A battery of 11.5 kg hangs on each flank of a rover in a U-shaped cradle of 2 mm aluminium 5052 sheet. The cradle is 218 mm long and 168 mm deep inside, with 2 mm inner bend radii, and its open side faces the chassis. It has no bottom yet. Design that bottom: the battery stands on it, and it is what touches when a rock comes up under the flank. Count on a quarter of the rover's weight, 0.83 kN, in the middle. The battery's underside is 4 mm above the cradle's lower edge, and nothing should hang below that edge. Make four a year.

Grounding decides the thickness, not the battery. Take the plate as a strip 167 mm wide that spans 218 mm between the cradle's walls. Then 830 N × 218 / 4 = 45 Nm, and at 4 mm the stress is 102 MPa. A 2 mm sheet would see about 406 MPa, far beyond what 5052-H32 bears. Four millimetres also fills the height between the cradle's lower edge and the battery exactly.

It is a flat laser-cut plate in the cradle's own alloy, so the two can be TIG-welded along three sides. The seam is run from below and ground flush: a bead inside would lift the battery, and one left proud would hang below the cradle's edge. The outer corners are rounded 3 mm to clear the 2 mm bends, and the open side stays 1 mm off the chassis. It has no holes, so from below only grit finer than the 1 mm slit along the chassis gets in, and water drains by the same slit. Tumbling takes the burrs off before welding, and powder coating follows.

CAD program (build123d, mm):

```python
"""Cradle skid."""

from math import radians, sin, tan
from build123d import *

Z = Vector(0, 0, 1)
SIDE_PACK = (216, 168, 222)
CRADLE_T = 2
SKID_T = 4


def drill(bores):
    """Cuts the holes into the part that is being built. Threads stand at their major diameter."""
    tools = []
    for b in bores:
        mouth = (b.tap or b.d) / 2
        wall = [(b.sink / 2, -0.01), (b.sink / 2, 0), (mouth, b.sink / 2 - mouth)] if b.sink else [(mouth, -0.01)]
        if b.tap:
            wall += [(mouth, b.tap_depth), (b.d / 2, b.tap_depth)]
        profile = [(0, -0.01), *wall, (b.d / 2, b.depth), (0, b.depth + 0.3 * b.d)]
        tools.append(Plane(b.at, z_dir=b.along) * Solid.revolve(half_section(profile), 360, Axis.Z))
    add(tools, mode=Mode.SUBTRACT)


def chamfered(points):
    """A polygon in which a third number chamfers that corner."""
    out = []
    for k, p in enumerate(points):
        here = Vector(*p[:2])
        near = [here + (Vector(*q[:2]) - here).normalized() * p[2] for q in (points[k - 1], points[(k + 1) % len(points)])] if len(p) > 2 else [here]
        out += [(round(v.X, 4), round(v.Y, 4)) for v in near]
    return out


def half_section(points):
    """The (radius, z) outline of a round piece, ready to revolve about z."""
    return Face(Wire.make_polygon([(r, 0, z) for r, z in chamfered(points)]))


def outline(points, plane=Plane.XY):
    """A flat face through points; a third number rounds that corner."""
    edges, ends = [], []
    for k, p in enumerate(points):
        here = Vector(*p[:2])
        if len(p) < 3:
            ends.append((here, here))
            continue
        a, b = ((Vector(*q[:2]) - here).normalized() for q in (points[k - 1], points[(k + 1) % len(points)]))
        half = radians(a.get_angle(b)) / 2
        ends.append((here + a * (p[2] / tan(half)), here + b * (p[2] / tan(half))))
        edges.append(Edge.make_three_point_arc(ends[-1][0], here + (a + b).normalized() * (p[2] / sin(half) - p[2]), ends[-1][1]))
    edges += [Edge.make_line(a[1], b[0]) for a, b in zip(ends, ends[1:] + ends[:1]) if (a[1] - b[0]).length > 1e-6]
    face = Face(Wire(edges))
    return plane * (face if face.normal_at().Z > 0 else -face)


CRADLE_X = SIDE_PACK[0] / 2 + 1 + CRADLE_T


def make_plate(face, thickness, bores=(), windows=()):
    """A flat piece from z = 0 up."""
    with BuildPart() as part:
        extrude(face, thickness, Z)
        for window in windows:
            extrude(window, thickness, Z, mode=Mode.SUBTRACT)
        if bores:
            drill(bores)
    return part.part


x, y = CRADLE_X - CRADLE_T, SIDE_PACK[1]

result = make_plate(outline([(-x, 1), (x, 1), (x, y, CRADLE_T + 1), (-x, y, CRADLE_T + 1)]), SKID_T)
```
